A rover's track wheels are moulded in glass-filled nylon, which can't take the axle's drive directly. Design the core that the nylon is moulded round. There are four wheels on a rover, so 1,200 a year.

Positions are from the wheel's middle plane, positive outward.

- Axle: 12 mm, ground 0.03 mm under. The wheel must slide on and off it by hand.
- Drive: a coiled spring pin through the axle, 4 mm across (4.2 when free) and 24 mm long, its axis at −17.5.
- Outside, a wave washer 24 mm across presses on the hub at +7.5.
- Inside, a fixed housing begins at −20.5.
- Nylon surrounds the hub from −15.5 to +5.5, out to a radius of 15 mm.

Peak torque is 21 N m, reversing. The wheel also takes side pushes in turns. Mud and water are normal.

Torque enters at the pin and leaves into the nylon, so the hub needs a firm grip at both. I turn it from 6061, 24 mm across and 27 mm long, and anodise it against wet. It ends 1 mm short of the housing.

The bore is reamed to 12 H7 with a lead-in at the back, where the axle enters. Across the back runs a slot 4 mm deep and 4.25 mm wide, just over the pin's free size. It lies in the part that stands clear of the nylon. At 21 N m each half of the pin presses with about 1,170 N on 6 × 4 mm, or 49 MPa. Aluminium bears that; nylon would creep.

A waist 21 mm across and 3 mm wide fills with nylon and holds the wheel against side pushes. A straight knurl, rolled in the same chucking, carries the torque: a smooth hub would spin in the nylon, with only the moulding's shrinkage to hold 21 N m. The knurl has 75 grooves at 1 mm pitch, 0.4 mm deep, and its crests finish at 24 mm. At 21 N m the grooves' flanks, 75 × 0.4 × 9 mm, press the nylon with about 7 MPa. It runs from −14 to −5, which leaves plain metal at both ends of the nylon for the mould to seal on.

The model, in CadQuery:

```python
"""Wheel hub. Reamed H7 for the axle, and slotted for its cross pin; a knurl and a waist key it into the wheel."""

import cadquery as cq

HUB_FACE, HUB_FLOOR = 7.5, -15.5
HUB_D = 24
HUB_WAIST = 21
WAIST_SPAN = (-4, -1)
KNURL_SPAN = (-14, -5)
KNURL_GROOVES = 75  # a pitch of 1 mm
KNURL_DEEP = 0.4
AXLE_D = 12
PIN_D = 4
PIN_SLOT = 4.25
HUB_BACK = HUB_FLOOR - PIN_D
LEAD_IN = 0.4


def revolved(*profile):
    """The solid turned about z, from (diameter, z) points."""
    points = [(d / 2, z) for d, z in profile]
    return cq.Workplane("XZ").polyline(points).close().revolve(360, (0, 0, 0), (0, 1, 0))


def width(span):
    return span[1] - span[0]


HUB_OUTSIDE = [
    (HUB_D - 1, HUB_BACK),
    (HUB_D, HUB_BACK + 0.5),
    (HUB_D, WAIST_SPAN[0]),
    (HUB_WAIST, WAIST_SPAN[0]),
    (HUB_WAIST, WAIST_SPAN[1]),
    (HUB_D, WAIST_SPAN[1]),
    (HUB_D, HUB_FACE),
]
HUB_BORE = [(AXLE_D + 2 * LEAD_IN, HUB_BACK), (AXLE_D, HUB_BACK + LEAD_IN), (AXLE_D, HUB_FACE)]

pin_slot = (
    cq.Workplane("XY")
    .workplane(offset=HUB_BACK)
    .rect(HUB_D, PIN_SLOT)
    .extrude(PIN_D)
)

# The knurl: square bars set on edge cut grooves of 90 degrees
knurl = (
    cq.Workplane("XY")
    .workplane(offset=KNURL_SPAN[0])
    .polarArray(HUB_D / 2, 0, 360, KNURL_GROOVES)
    .polygon(4, 2 * KNURL_DEEP)
    .extrude(width(KNURL_SPAN))
)

result = revolved(*HUB_OUTSIDE, *HUB_BORE[::-1]).cut(pin_slot).cut(knurl)
```
